The robot's white outer shell is also its handle, for 1.3 kg. Sizes in mm from the robot's centre and the glass.

- Base: R68.5 about X ±72, waist 61.5, joint Z 29.5, with a lip 1.4 further in, to Z 31.5. Screws Ø2.9 from posts ending at Z 42: (±118.7,±32.7), (-26,-46).
- Fan motor at the centre: Ø36 to Z 75, Ø10 to Z 77.5. Its 3 l/s of exhaust leaves through the shell.
- Badge Ø31.6, centre, back at Z 80.1.
- Window 40 long, 28 to 47.6 wide, 1.2 thick, over lamps (78,0), (92.6,±10.8) and receiver (99.5,0).
- Button ring, neck Ø14.4, X -87.7; switch board's screws Y ±13, Z 50.5.
- Power socket, M8 with 7.2 flats, X -116.3; nut for 11 mm socket wrench.
- Rope Ø3.5, X -133.5.
- Filler neck Ø11 at (11,47), rim Z 50; spills must stay outside. Round its foot, on the tank's top at Z 42.5, lies a closed-cell foam ring, Ø17 and 2 thick.

Height limit 95. 100,000 a year.

Only the fan motor needs the full height, so the shell is an arched spine with a long scoop on each side. The spine is 70 mm wide at its foot, which a hand can span. Its walls are 3.4 mm thick, and a finger pocket 97 mm long takes half of that.

Each pocket holds 17 vents of 2.6 mm; all 34 let 3 l/s out at 17 m/s.

It is ABS, injection moulded in a polished cavity for the gloss. Pockets and vents face sideways, so a slide on each side forms them. Walls elsewhere are about 2 mm and follow the seats for badge, window and socket. The screw bosses are cored right up to the wall, against sink marks.

The socket's hole has flats, so the socket can't turn, and a 17 mm flat lets the wrench down. The filler well's floor is open toward the flank, so spilt water runs off outside. The floor's underside, at Z 43.9, squeezes the foam ring to 1.4 mm, which shuts the gap round the neck.

The model, in CadQuery:

```python
"""Cover."""

import math
import cadquery as cq

WALL = 2
DRAFT = 0.7
END_X, END_R, WAIST = 72, 68.5, 61.5
RIM_Z = 29.5
LEDGE_Z = 41.6
SHOULDER_Z = 50.5
FLANK, FLANK_R = [(0, RIM_Z), (1.2, 40), (3.4, LEDGE_Z), (5, SHOULDER_Z), (17, 62.5), (22, 90)], 1.5
LIP, LIP_Z, LIP_PLAY = 1.4, 31.5, 0.15  # lap joint between base and cover
CROWN = [(0, 83.3, 85), (72, 72.5, 125), (144, 53.8, 165)]  # x, height, radius across
SCOOP_R, SCOOP_Y, SCOOP_LEAN, SCOOP_COVE = 205, 35, 12, 6
DECK_Z, DECK_FALL, CREST_R = 57, 3, 2.5
SPINE_WALL = 3.4  # of which the finger pockets take half
RECESS = [(0, -18, 6), (105, -61.5, 6), (105, 61.5, 6), (0, 18, 6)]  # from its inner end
RECESS_X, RECESS_LEAN, RECESS_BLEND = 63.5, 33, 2
FLOORS = {1: (63, 8), -1: (64.6, 9)}  # each recess: height at its inner end, fall in degrees
GRIP_L, GRIP_DEPTH, GRIP_Z, GRIP_TOP = 97, 1.7, 61.5, (73.2, 67.6)  # finger pocket; its top in the middle and at the ends
VENTS, VENT_D, VENT_PITCH, VENT_Z, VENT_ARC = 17, 2.6, 4.7, 70.8, 200
BADGE_D = 31.6
BADGE_Z = 80.1
DISH_D = 38
DISH_Z = 80.5
WINDOW, WINDOW_APEX, WINDOW_T = [(4.3, 14), (39.4, 23.8)], 44.3, 1.2  # corners along the recess floor
LAMPS, LAMP_D = [(92.6, 10.8), (92.6, -10.8), (78, 0)], 3  # blue, green, red
EYE_AT, EYE_D = (99.5, 0), 7  # opening for the infrared receiver
BUTTON_X = -87.7
BUTTON_Z = 55.3
BEZEL_NECK = 14.6
BUTTON_PRELOAD = 0.2
SOCKET_X = -116.3
SOCKET_Z = 55
SOCKET_THREAD = 8
SOCKET_SEAT = 17  # the flat under the socket's nut, with room for an 11 mm socket wrench
SOCKET_FLATS = 7.2  # they keep the socket from turning in its hole
ROPE_X = -133.5
ROPE_EYE = 5
ROPE_GROOVE = 9
SEAT_Z = LEDGE_Z - 0.3  # floor of the rope's groove
CAP_PLAN = [(-6, 41, 4), (28, 41, 4), (28, 75, 4), (-6, 75, 4)]
WELL_Z, WELL_T = 45.6, 1.7  # floor of the filler well, which sheds spilt water over the flank
COVER_SCREWS = [(118.7, 32.7), (118.7, -32.7), (-118.7, 32.7), (-118.7, -32.7), (-26, -46)]
POST_Z = 42
SUPPLY_D, CLEAT_AT, CLEAT_Z = 1.6, (-88, -21.5), 46.5  # the supply wires, and the two ribs that grip them
PILOT = {2.9: 2.2, 2.6: 2, 2.2: 1.7}
BOSS = {2.9: 6.2, 2.6: 5.6, 2.2: 4.8}
NECK_AT = (11, 47)
NECK_ROOT = 11
BOARD_T = 1.6
BOARD_Z = 45.5
SWITCH_H = 5
SWITCH_HOLES = [(0, -13), (0, 13)]
BOARD_TOP, SWITCH_Z = BOARD_Z + BOARD_T, BUTTON_Z + BUTTON_PRELOAD - SWITCH_H
UP = (0, 0, 1)


def tan(angle):
    return math.tan(math.radians(angle))


def shifted(places, by):
    return [(by[0] + x, by[1] + y) for x, y in places]


def together(bodies):
    """Several bodies as one tool."""
    return cq.Workplane().newObject([body.val() for body in bodies])


def copies(body, places):
    """A body repeated at each place (x, y)."""
    return together([body.translate((x, y, 0)) for x, y in places])


def both_sides(body):
    """A body and its twin, half a turn round the robot."""
    return together([body, body.rotate((0, 0, 0), UP, 180)])


def peanut(inset, z):
    """The waisted outline, drawn in by inset."""
    waist_r = (END_X**2 + WAIST**2 - END_R**2) / (2 * (END_R - WAIST))
    r = END_R - inset
    x, y = END_X - r * END_X / (waist_r + END_R), r * (waist_r + WAIST) / (waist_r + END_R)
    return (
        cq.Workplane("XY", origin=(0, 0, z))
        .moveTo(x, -y)
        .threePointArc((END_X + r, 0), (x, y))
        .threePointArc((0, WAIST - inset), (-x, y))
        .threePointArc((-END_X - r, 0), (-x, -y))
        .threePointArc((0, inset - WAIST), (x, -y))
        .close()
        .val()
    )


def plan(corners, grow=0.0, z=0.0):
    """An outline through corners (x, y, radius), anticlockwise, grown all round."""
    arcs = []
    for before, here, after in zip(corners[-1:] + corners[:-1], corners, corners[1:] + corners[:1]):
        p = cq.Vector(*here[:2], z)
        u, v = (p - cq.Vector(*before[:2], z)).normalized(), (cq.Vector(*after[:2], z) - p).normalized()
        turn = math.copysign(1, u.cross(v).z)
        m, n = (cq.Vector(w.y, -w.x, 0) * turn for w in (u, v))
        centre, r = p - (m + n) * (here[2] / (1 + m.dot(n))), here[2] + turn * grow
        arcs.append([centre + w * r for w in (m, (m + n).normalized(), n)])
    edges = []
    for a, b in zip(arcs, arcs[1:] + arcs[:1]):
        edges += [cq.Edge.makeThreePointArc(*a), cq.Edge.makeLine(a[2], b[0])]
    return cq.Wire.assembleEdges(edges)


def oblong(x0, x1, y0, y1, r):
    return [(x0, y0, r), (x1, y0, r), (x1, y1, r), (x0, y1, r)]


def ruled(sections):
    return cq.Workplane(obj=cq.Solid.makeLoft(sections, True))


def drafted(corners, grow, root, tip, draft=DRAFT):
    """An outline drawn from height root to height tip, where it has that growth; it widens toward the root."""
    return ruled([plan(corners, grow + abs(tip - root) * tan(draft), root), plan(corners, grow, tip)])


def turned(points, at=(0, 0)):
    """A half section through points (radius, height), revolved about an upright axis."""
    return cq.Workplane("XZ").polyline(points).close().revolve(360, (0, 0, 0), (0, 1, 0)).translate((*at, 0))


def peg(d, root, tip, at=(0, 0), draft=DRAFT):
    """A boss or a cored hole, d across at its tip."""
    return turned([(0, root), (d / 2 + abs(tip - root) * tan(draft), root), (d / 2, tip), (0, tip)], at)


def seat(d, mouth, floor, lead_in=0.5, draft=0.0):
    """A blind hole with a lead-in, d across at its floor."""
    r, way = d / 2, math.copysign(lead_in, floor - mouth)
    return turned([(0, mouth), (r + 0.5, mouth), (r + abs(floor - mouth) * tan(draft), mouth + way), (r, floor), (0, floor)])


def pilot(size, mouth, floor):
    """The cored hole for a self-tapping screw."""
    return seat(PILOT[size], mouth, floor, draft=0.5)


def rib(a, b, t, root, tip, draft=DRAFT):
    """A straight rib from a to b, t thick at its tip."""
    a, b = cq.Vector(*a, root), cq.Vector(*b, root)
    run, more = b - a, 2 * abs(tip - root) * tan(draft)
    return (
        cq.Workplane(cq.Plane((a + b) * 0.5, run, UP))
        .rect(run.Length + more, t + more)
        .workplane(offset=tip - root)
        .rect(run.Length, t)
        .loft(ruled=True)
    )


def crown(wall):
    """The arched top, lofted through its sections."""
    sections, half = [], END_R + 3.5
    for x, top, r in [(-x, top, r) for x, top, r in CROWN[:0:-1]] + CROWN:
        sag = half**2 / (2 * (r - wall))
        edge = top - wall - sag
        arch = cq.Edge.makeBezier([cq.Vector(x, -half, edge), cq.Vector(x, 0, edge + 2 * sag), cq.Vector(x, half, edge)])
        corners = [cq.Vector(x, half, edge), cq.Vector(x, half, 10), cq.Vector(x, -half, 10), cq.Vector(x, -half, edge)]
        sides = [cq.Edge.makeLine(a, b) for a, b in zip(corners, corners[1:])]
        sections.append(cq.Wire.assembleEdges([arch, *sides]))
    return cq.Workplane(obj=cq.Solid.makeLoft(sections))


def scoop(wall, drop):
    """The long hollow on the +Y side of the spine: a deck, a cove and a leaning wall; deeper by wall and by drop."""
    foot, deck, wide, high = SCOOP_R + wall - drop * tan(SCOOP_LEAN), DECK_Z - drop, 100, 40
    start = (foot - wide, deck - wide * tan(DECK_FALL))
    section = (
        cq.Sketch()
        .polygon([start, (foot, deck), (foot + high * tan(SCOOP_LEAN), deck + high), (foot - wide, deck + high), start])
        .vertices(">>X[-2]")
        .fillet(SCOOP_COVE)
    )
    return (
        cq.Workplane("XZ")
        .placeSketch(section)
        .revolve(60, (0, 0, 0), (0, 1, 0))
        .rotate((0, 0, 0), UP, -120)
        .translate((0, SCOOP_Y + SCOOP_R, 0))
    )


def recess_floor(end, below=0.0):
    """The sloping floor of a recess; its x runs down toward that end of the robot."""
    z, fall = FLOORS[end]
    floor = cq.Plane((end * RECESS_X, 0, z), (end, 0, -tan(fall)), (end * tan(fall), 0, 1))
    return cq.Location(floor) * cq.Location(cq.Vector(0, 0, -below))


def floor_z(x):
    z, fall = FLOORS[math.copysign(1, x)]
    return z - (abs(x) - RECESS_X) * tan(fall)


def recess(end, wall):
    hollow = drafted(RECESS, wall * tan(45 - RECESS_LEAN / 2), 25, 0, RECESS_LEAN)
    if not wall:
        hollow = hollow.faces("<Z").edges().fillet(RECESS_BLEND)
    return cq.Workplane(obj=hollow.val().moved(recess_floor(end, wall)))


def inward(rows, wall):
    """Rows of (inset, height), one wall further in."""
    points = [cq.Vector(*p, 0) for p in rows]
    normals = [cq.Vector((b - a).y, -(b - a).x, 0).normalized() for a, b in zip(points, points[1:])]
    return [(p + (m + n) * (wall / (1 + m.dot(n)))).toTuple()[:2] for p, m, n in zip(points, normals[:1] + normals, normals + normals[-1:])]


def flank(wall):
    """Skirt, ledge, band and chamfer."""
    body = ruled([peanut(*row) for row in (inward([(0, RIM_Z - 2), *FLANK[1:]], wall) if wall else FLANK)])
    if not wall:
        body = body.edges().filter(lambda e: round(e.Center().z, 2) in (FLANK[1][1], SHOULDER_Z)).fillet(FLANK_R)
    return body


def is_crest(edge):
    return edge.Length() > GRIP_L and edge.positionAt(0.5).z > CROWN[1][1]


def is_brow(edge):
    x, y, z = edge.positionAt(0.5).toTuple()
    return abs(y) < 1 and z > CROWN[1][1] and DISH_D < abs(x) < RECESS_X


def skin(wall=0):
    """The cover as one solid; with a wall, the room inside it."""
    body = crown(wall).cut(both_sides(scoop(SPINE_WALL if wall else 0, wall)))
    if not wall:
        body = body.edges().filter(is_crest).fillet(CREST_R)
    body = body.cut(together([recess(end, wall) for end in FLOORS]))
    if not wall:
        body = body.edges().filter(is_brow).fillet(RECESS_BLEND)
    return body.intersect(flank(wall))


def window_outline(grow, z):
    """The tapered window at a height over its recess floor; its edge leans in, so that its seat leaves the mould."""
    (x0, y0), (x1, y1), g = *WINDOW, grow + z * tan(12)
    outline = (
        cq.Workplane("XY", origin=(0, 0, z))
        .moveTo(x1 + g, y1 + g)
        .lineTo(x0 - g, y0 + g)
        .lineTo(x0 - g, -y0 - g)
        .lineTo(x1 + g, -y1 - g)
        .threePointArc((WINDOW_APEX + g, 0), (x1 + g, y1 + g))
        .close()
        .val()
    )
    return outline.fillet2D(1.5 + g, outline.Vertices())


def window_seat(grow, z0, z1):
    body = ruled([window_outline(grow, z) for z in (z0, z1)])
    return cq.Workplane(obj=body.val().moved(recess_floor(1)))


def grip():
    """The finger pocket in the spine's +Y wall, with its row of exhaust vents."""
    half, (middle, end) = GRIP_L / 2, GRIP_TOP
    vents = []
    for x in ((k - VENTS // 2) * VENT_PITCH for k in range(VENTS)):
        z = VENT_Z - x**2 / (2 * VENT_ARC)
        y = SCOOP_Y + SCOOP_R - math.sqrt((SCOOP_R + (z - DECK_Z) * tan(SCOOP_LEAN)) ** 2 - x**2)
        vents.append(cq.Workplane("XZ", origin=(x, y, z)).circle(VENT_D / 2).extrude(SPINE_WALL + 0.8))
    return (
        cq.Workplane("XZ", origin=(0, END_R, 0))
        .moveTo(half, end)
        .lineTo(half, GRIP_Z)
        .lineTo(-half, GRIP_Z)
        .lineTo(-half, end)
        .threePointArc((0, middle), (half, end))
        .close()
        .extrude(END_R)
        .edges("|Y")
        .fillet(2)
        .intersect(scoop(GRIP_DEPTH, WALL))
        .union(together(vents))
    )


def rope_way(width):
    """A slot from the rope's eye out through the end of the robot."""
    return oblong(ROPE_X - 15, ROPE_X + width / 2, -width / 2, width / 2, width / 2 - 0.1)


def cover_hollows():
    """The seats in the cover's outside: badge, window, socket nut, rope and filler cap."""
    r, dish, sky = BADGE_D / 2 + 0.2, DISH_D / 2, CROWN[0][1] + 1
    return [turned([(0, BADGE_Z), (r, BADGE_Z), (r, DISH_Z), (dish - 0.8, DISH_Z), (dish + 2.2, sky), (0, sky)]),
            window_seat(0.1, -WINDOW_T, 0.5),
            peg(SOCKET_SEAT, sky, SOCKET_Z, (SOCKET_X, 0)),
            drafted(rope_way(ROPE_GROOVE), 0, sky, SEAT_Z, 3),
            drafted(CAP_PLAN, 0, sky, WELL_Z, 1)]


def cover_holes():
    """The holes through the cover."""
    places = [(SOCKET_THREAD + 0.2, SOCKET_X, 0, SOCKET_Z - WALL / 2),
              *((LAMP_D, x, y, floor_z(x) - WINDOW_T - 0.6) for x, y in LAMPS),
              (EYE_D, *EYE_AT, floor_z(EYE_AT[0]) - WINDOW_T - 0.9),
              (BEZEL_NECK + 0.2, BUTTON_X, 0, floor_z(BUTTON_X) - WALL / 2),
              (ROPE_EYE, ROPE_X, 0, SEAT_Z - 0.7),
              (NECK_ROOT + 0.4, *NECK_AT, WELL_Z - WELL_T / 2)]
    holes = [waisted_hole(*place) for place in places]
    flats = rib((SOCKET_X - SOCKET_THREAD, 0), (SOCKET_X + SOCKET_THREAD, 0), SOCKET_FLATS + 0.15, RIM_Z, DECK_Z + 5, 0)
    holes[0] = holes[0].intersect(flats)
    return holes


def waisted_hole(d, x, y, z):
    """A hole whose two core pins meet at height z."""
    return turned([(0, z - 12), (d / 2 + 12 * tan(DRAFT), z - 12), (d / 2, z), (d / 2 + 4 * tan(DRAFT), z + 4), (0, z + 4)], (x, y))


def cover_room():
    """The room inside the cover, round its bosses and wells."""
    root, eye_z = FLOORS[-1][0], LIP_Z + 0.3
    room = skin(WALL)
    # Screw bosses, cored right up to the wall, and a light tube over each lamp
    post = peg(BOSS[2.9], root, POST_Z).cut(pilot(2.9, POST_Z, root))
    room = room.cut(copies(post, COVER_SCREWS))
    post = peg(BOSS[2.2], root, SWITCH_Z).cut(pilot(2.2, SWITCH_Z, root))
    room = room.cut(copies(post, shifted(SWITCH_HOLES, (BUTTON_X, 0))))
    room = room.cut(copies(peg(LAMP_D + 2.4, root, BOARD_TOP + 4), LAMPS))
    # Two ribs grip the supply wires, so that their solder tags take no pull
    apart = (SUPPLY_D + 1.3) / 2
    cleat = rib((-3, 0), (3, 0), 1.2, root, CLEAT_Z, 0.5)
    room = room.cut(copies(cleat, shifted([(0, -apart), (0, apart)], CLEAT_AT)))
    # The wall follows each seat
    room = room.cut(together([
        peg(DISH_D - 2, BADGE_Z + 3, BADGE_Z - WALL, draft=50),
        window_seat(1.5, -WINDOW_T - 1.7, 0),
        peg(SOCKET_SEAT + 3, SOCKET_Z + 3, SOCKET_Z - WALL, (SOCKET_X, 0), 20),
        drafted(CAP_PLAN, WALL, root, WELL_Z - WELL_T, 1),
        drafted(rope_way(ROPE_GROOVE + 2 * WALL), 0, root, SEAT_Z - WALL, 3),
    ]))
    room = room.union(peg(SOCKET_SEAT - 2, SOCKET_Z - 6, SOCKET_Z - WALL, (SOCKET_X, 0)))
    # The rope's tube, tied to the end wall, and the rebate for the base's lip
    room = room.cut(together([
        peg(ROPE_EYE + 3.4, LEDGE_Z, eye_z, (ROPE_X, 0)),
        rib((ROPE_X - 8, 0), (ROPE_X - 2, 0), 3, LEDGE_Z, eye_z),
    ]))
    rebate = cq.Solid.extrudeLinear(peanut(LIP - LIP_PLAY, RIM_Z - 1), [], cq.Vector(0, 0, eye_z - RIM_Z + 1))
    return room.union(cq.Workplane(obj=rebate))


def make_cover():
    return (
        skin()
        .cut(cover_room())
        .cut(together(cover_hollows()))
        .cut(both_sides(grip()))
        .cut(together(cover_holes()))
    )


result = make_cover()
```
